A folding bicycle's handlebar stem swings down on a hinge above the steering column. This part grips the column and forms the hinge's lower half. The datum is the centre of the joint face, on the column's axis.

- Column: 28.6 mm across, solid, ending 9 mm below the face. A bearing cover lies 44 mm below the face.
- A cap 32.6 mm across and 4 mm thick, drawn down by a screw into the column, must press this part onto the bearings before it is gripped.
- Hinge pin: 8 x 35 mm, in the plane of the face, 34 mm from the axis. The stem's eye on it is 12 mm long and 8 mm in radius.
- Opposite the pin, a latch cam of 8.5 mm radius turns 1.5 mm off an axis 33 mm out and 22.5 mm below the face. It pushes up with 3 kN; its 6 mm link passes through, and its lever's cheeks are 23 mm apart.
- Hold 40 N m of steering torque.
- 20,000 a year, outdoors.

Column clamp, hinge and latch seat crowd round one axis, so I forge them as one piece in 6061-T6, machine the fits and anodise it.

The bore is 28.7 mm with a 4 mm slit, closed by two M6 screws. At 6 kN each they hold at least 2 x 0.15 x 12 kN x 14.3 mm = 51 N m. The cap sits in a recess 6 mm deep, whose floor is 3 mm above the column's end, so the cap can press the base down freely.

Two knuckles hold the pin, one on each side of a 12.2 mm gap for the eye. Their bore is reamed 0.02 mm under the pin, and an M4 set screw locks it.

The latch ear is 22 mm wide, to fit between the lever's cheeks, with a 7 mm slot for the link. Its underside has a cup 1.5 mm deep and 10 mm in radius round the lever's axis, so the cam can't roll off its line under load.

The part in CadQuery (millimetres):

```python
"""Stem base."""

from math import cos, radians, sin
import cadquery as cq

DRAFT, TIGHT = 3, 0.02  # forging draft; how much a seat is smaller than what is pressed into it
STEERER_D = 28.6
LEAF_T = 17
NECK_ROOT = 14
END_PLAY = 0.2
PIN, PIN_D, WIDTH = 34, 8, 35
KNUCKLE_R, ROOM = 8, 11  # the knuckles' radius; what is kept clear round the pin
EYE_Y, EYE_L = 0, 12  # where the stem's eye lies along the pin
STEM_SKEW = 40
LINK_X = 33
EAR_X = 41
EAR_W = 22
BARREL_Z = -22.5
CAM_R = 8.5
CAM_THROW = 1.5
CUP_DEPTH = 1.5
STEM_FOOT, STEM_FACE, PINCH_Z = 442, 486, (-16, -33)


def polar(r, angle):
    return r * cos(radians(angle)), r * sin(radians(angle))


def slab(x0, x1, width, r, down, edge=0):
    """A forged block: it tapers downward from the parting at z = 0, and has rounded edges."""
    face = cq.Sketch().rect(x1 - x0, width).vertices().fillet(r)
    parting = cq.Plane(origin=((x0 + x1) / 2, 0, 0), xDir=(1, 0, 0), normal=(0, 0, -1))
    block = cq.Workplane(parting).placeSketch(face).extrude(down, taper=DRAFT)
    return block.faces("<Z").edges().fillet(edge) if edge else block


CUP_R = CAM_R + CAM_THROW
SEAT_Z = BARREL_Z + CUP_R - CUP_DEPTH


def knuckle():
    """The knuckle with its neck, which runs into the leaf below the face."""
    x, r = -PIN, KNUCKLE_R
    mid, end = polar(r, 126), polar(r, 252)
    profile = (
        cq.Workplane("XZ")
        .moveTo(-NECK_ROOT, 0)
        .lineTo(x + r, 0)
        .threePointArc((x + mid[0], mid[1]), (x + end[0], end[1]))
        .lineTo(-NECK_ROOT, -(r + 7))
        .close()
        .extrude(WIDTH, both=True)
    )
    leaf = slab(x - 25, x + 25, WIDTH, 4, LEAF_T - 1).mirror("XY", union=True)
    return profile.intersect(leaf)


BASE_H, CAP_SEAT = STEM_FACE - STEM_FOOT, 6
PINCH = -90 - STEM_SKEW  # x toward the slit, y toward the screw heads
PINCH_X, PINCH_SEAT = 20, 8
STEM_GAP_X = ROOM - PIN - 14

# the forging
body = (
    cq.Workplane("XZ")
    .polyline([(0, 0), (25, 0), (24.5, -8), (22.5, -10), (20, -BASE_H), (0, -BASE_H)])
    .close()
    .revolve(360, (0, 0, 0), (0, 1, 0))
)
body = body.edges("%CIRCLE").edges(cq.selectors.BoxSelector((-30, -30, -11), (30, 30, -7))).fillet(2)
body = body.edges("%CIRCLE").edges("<Z").fillet(1.5)
lug = slab(10, 28, 28, 4, BASE_H, 2).rotate((0, 0, 0), (0, 0, 1), PINCH)

# the ear in whose cup the latch's cam bears
cup = cq.Workplane("XZ", origin=(LINK_X, 0, BARREL_Z)).circle(CUP_R).extrude(EAR_W, both=True)
ear = slab(15, EAR_X, EAR_W, 3, -SEAT_Z, 1.5).cut(cup)

blank = body.union(lug).union(knuckle()).union(ear)

# the steerer's bore and the seat of the cap
cap_seat = cq.Workplane("XY").circle(33 / 2).extrude(-CAP_SEAT)
steerer = cq.Workplane("XY", origin=(0, 0, -CAP_SEAT)).circle(STEERER_D / 2 + 0.05).extrude(-(BASE_H - CAP_SEAT))

# the gap between the knuckles, and the slot in the ear
gap = (
    cq.Workplane("XY", origin=(STEM_GAP_X, 0, KNUCKLE_R))
    .rect(28, EYE_L + END_PLAY)
    .extrude(-(KNUCKLE_R + 15))
    .edges("|Z")
    .fillet(2.5)
)
link_slot = (
    cq.Workplane("XY", origin=(LINK_X + 5.5, 0, 0))
    .rect(20, 7)
    .extrude(-(0.2 - SEAT_Z))
    .edges("|Z")
    .fillet(3)
)

# the pin, and the set screw that locks it in one knuckle
pin = cq.Workplane("XZ", origin=(-PIN, WIDTH / 2, 0)).circle((PIN_D - TIGHT) / 2).extrude(WIDTH)
pin_screw = (
    cq.Workplane("YZ", origin=(-PIN - KNUCKLE_R, EYE_Y + EYE_L / 2 + 5.5, 0))
    .circle(4 / 2)
    .extrude(KNUCKLE_R - 2)
)

# the pinch: its slit, the pocket for the screw heads, and the screws' holes
slit = cq.Workplane("YZ", origin=(28, 0, -BASE_H / 2)).slot2D(BASE_H + 8, 4, 90).extrude(-15)
pocket = (
    cq.Workplane("XZ", origin=(PINCH_X + 4, 20, sum(PINCH_Z) / 2))
    .rect(19, 28)
    .extrude(20 - PINCH_SEAT)
    .edges("|Y")
    .fillet(5.5)
)
clearance = (
    cq.Workplane("XZ", origin=(PINCH_X, PINCH_SEAT, 0))
    .pushPoints([(0, z) for z in PINCH_Z])
    .circle(6.6 / 2)
    .extrude(PINCH_SEAT - 1.5)
)
taps = (
    cq.Workplane("XZ", origin=(PINCH_X, -2, 0))
    .pushPoints([(0, z) for z in PINCH_Z])
    .circle(6 / 2)
    .extrude(13)
)

result = blank.cut(cap_seat).cut(steerer).cut(gap).cut(link_slot).cut(pin).cut(pin_screw)
for tool in (slit, pocket, clearance, taps):
    result = result.cut(tool.rotate((0, 0, 0), (0, 0, 1), PINCH))
```
